- Holds the gearmotor that drives a roller conveyor, lying between two rollers.
- Datum: the top of the deck's sheet floor. The motor's axis is 36 mm above it.
- Gearmotor: 42 mm diameter, 157 mm long, 1.1 kg. Its face has a 22 mm pilot, 2 mm high, and four M4 threads on a 35 mm circle.
- Rollers each side leave 50 mm between them at axis height. Magazines pass 61 mm above the floor.
- A belt hood stands 6 mm in front of the motor's face.
- The floor has two holes for M4, 24 mm apart across the axis, 24 mm behind the motor's face. They can be reached from below.
- Torque: 4 N m steady, 8 N m peak, both ways.
- One per vehicle, 100 a year.

An angle of 3 mm mild steel: a plate across the motor's face and a foot turned back under its body. The foot goes under the motor because the hood leaves only 6 mm in front. Plate and low screw heads together take a little over 5 mm of that.

The motor then covers the foot's screws, with 12 mm of air between them. So the foot carries two self-clinching M4 nuts, and the screws come up through the deck's floor. At the 8 N m peak the pair, 24 mm apart, sees about 330 N each, which M4 holds easily.

The plate is 44 mm wide, 3 mm clear of each roller, and 56 mm high, 5 mm under a passing magazine. A 22.3 mm hole centres the motor on its pilot, and four 4.5 mm holes take its screws. Zinc plating finishes it.

CAD program (FreeCAD, mm):

```python
"""Gearmotor mount."""

import math
import FreeCAD as App
import Part
from FreeCAD import Vector

SHEET = 2
ROLLER_Z = 38
GEARMOTOR_PCD = 35
MOUNT_T = 3
MOUNT_SCREWS = [(-12, -24), (12, -24)]
CLEAR = {3: 3.4, 4: 4.5, 5: 5.5, 6: 6.6, 8: 9}
CLINCH = {4: 5.4, 5: 6.4, 6: 8.7}  # holes for self-clinching nuts


def ring(pcd, count=4, start=45):
    turns = [math.radians(start + 360 * k / count) for k in range(count)]
    return [(pcd / 2 * math.cos(a), pcd / 2 * math.sin(a)) for a in turns]


def make_gearmotor_mount():
    axis = ROLLER_Z - SHEET
    width, back, top = 44, -36, axis + 20
    x = -width / 2
    radius = MOUNT_T  # inside bend radius
    outer = radius + MOUNT_T
    y, z = -radius, outer  # centre of the bend
    c = math.sqrt(0.5)

    section = Part.Wire([
        Part.makeLine(Vector(x, back, 0), Vector(x, y, 0)),
        Part.Arc(Vector(x, y, 0), Vector(x, y + outer * c, z - outer * c), Vector(x, MOUNT_T, z)).toShape(),
        Part.makeLine(Vector(x, MOUNT_T, z), Vector(x, MOUNT_T, top)),
        Part.makeLine(Vector(x, MOUNT_T, top), Vector(x, 0, top)),
        Part.makeLine(Vector(x, 0, top), Vector(x, 0, z)),
        Part.Arc(Vector(x, 0, z), Vector(x, y + radius * c, z - radius * c), Vector(x, y, MOUNT_T)).toShape(),
        Part.makeLine(Vector(x, y, MOUNT_T), Vector(x, back, MOUNT_T)),
        Part.makeLine(Vector(x, back, MOUNT_T), Vector(x, back, 0)),
    ])
    p = Part.Face(section).extrude(Vector(width, 0, 0))

    holes = [Part.makeCylinder(22.3 / 2, MOUNT_T, Vector(0, 0, axis), Vector(0, 1, 0))]
    for u, v in ring(GEARMOTOR_PCD):
        holes.append(Part.makeCylinder(CLEAR[4] / 2, MOUNT_T, Vector(u, 0, axis + v), Vector(0, 1, 0)))
    for u, v in MOUNT_SCREWS:
        holes.append(Part.makeCylinder(CLINCH[4] / 2, MOUNT_T, Vector(u, v, 0)))
    return p.cut(holes)


result = make_gearmotor_mount()
Part.show(result)
```
